Joins a signal mast to the deck of a small indoor tow vehicle, 200 a year. Heights are from the deck's top; the mast axis is the centre.

- Mast: structural steel tube, 48.3 × 3.2 mm, whose outside may vary by 0.5 mm either way. Its lower end stands 6 high.
- Below the 2 mm deck sheet, an 8 mm plate has four M8 threads on an 83 mm circle, along and across the vehicle.
- An 8 mm cable in a rubber bush for a 14 mm hole leaves the mast 19 high, at 210° from forward.
- Folded drawbars come within 60 of the axis, from 6 high upward.
- A 100 N push on the mast, 638 high, may come from any side.
- The joint must not loosen or rattle.

The push makes 100 × 0.638 = 64 N m at the deck. Across a 100 mm flange, the far bolt is 91.5 mm from the tipping edge and sees about 0.7 kN, which is little for an M8. The flange also stays 10 mm clear of the drawbars.

The foot is turned from S235 because the tube is welded in; a welded joint cannot work loose. The socket is 49 mm, which takes the largest 48.8 mm tube. A jig holds the tube upright while the collar is welded, so the loose fit does no harm. The tube stands on a 6 mm ledge with a 41.9 mm bore below.

The flange is 8 mm thick. A cone from 67 to 60 mm leaves room for the bolt heads and runs into the collar, 48 mm high overall. One 14 mm cross hole lets the cable out between two bolts.

CAD program (build123d, mm):

```python
"""Mast foot."""

import math
from build123d import *

DECK_Z = 262
CLEAR = {3: 3.4, 4: 4.5, 5: 5.5, 6: 6.6, 8: 9}  # ISO 273 medium
LEAD = 0.5  # lead-in chamfers
FOOT_D, FOOT_T, FOOT_H, FOOT_CONE, FOOT_COLLAR, FOOT_CONE_H, FOOT_PCD = 100, 8, 48, 67, 60, 20, 83
FOOT_FLOOR = 6
MAST_D = 48.3
MAST_WALL = 3.2
SOCKET_D = 49  # takes the largest tube; it stands on the socket's floor and is welded in a jig
CABLE_Z = 281
CABLE_TURN = 210
CABLE_HOLE = 14
Z = Vector(0, 0, 1)


def tan(degrees):
    return math.tan(math.radians(degrees))


def polar(radius, degrees):
    return radius * math.cos(math.radians(degrees)), radius * math.sin(math.radians(degrees))


def at(point, way):
    """A place whose z axis points that way."""
    return Plane(point, z_dir=way).location


def turned(points):
    """Half section (radius, z) of a round piece, ready to revolve about z."""
    with BuildSketch(Plane.XZ, mode=Mode.PRIVATE) as half:
        with BuildLine():
            Polyline(*points, close=True)
        make_face()
    return half.sketch


def drilled(places, d, depth, point=False):
    """Holes from each place down its z axis; with point, they end in a 140 degree cone."""
    with BuildPart(mode=Mode.PRIVATE) as tool:
        revolve(turned([(0, 0), (0, -depth - point * d / 2 * tan(20)), (d / 2, -depth), (d / 2, 0)]), Axis.Z)
    return [place * tool.part for place in places]


FOOT_SPOTS = [polar(FOOT_PCD / 2, 90 * k) for k in range(4)]
CABLE_WAY = Vector(*polar(1, CABLE_TURN))


def foot_outline():
    return [(FOOT_D / 2, 0), (FOOT_D / 2, FOOT_T - 1), (FOOT_D / 2 - 1, FOOT_T), (FOOT_CONE / 2, FOOT_T), (FOOT_COLLAR / 2, FOOT_T + FOOT_CONE_H),
            (FOOT_COLLAR / 2, FOOT_H - 6), (FOOT_COLLAR / 2 - 3, FOOT_H)]


socket = SOCKET_D / 2
with BuildPart() as foot:
    revolve(turned([(MAST_D / 2 - MAST_WALL, 0), *foot_outline(), (socket + LEAD, FOOT_H), (socket, FOOT_H - LEAD), (socket, FOOT_FLOOR), (MAST_D / 2 - MAST_WALL, FOOT_FLOOR)]), Axis.Z)
    add(drilled([Pos(x, y, FOOT_T) for x, y in FOOT_SPOTS], CLEAR[8], FOOT_T), mode=Mode.SUBTRACT)
    add(drilled([at(CABLE_WAY * FOOT_CONE / 2 + Z * (CABLE_Z - DECK_Z), CABLE_WAY)], CABLE_HOLE, FOOT_CONE / 2), mode=Mode.SUBTRACT)

result = foot.part
```
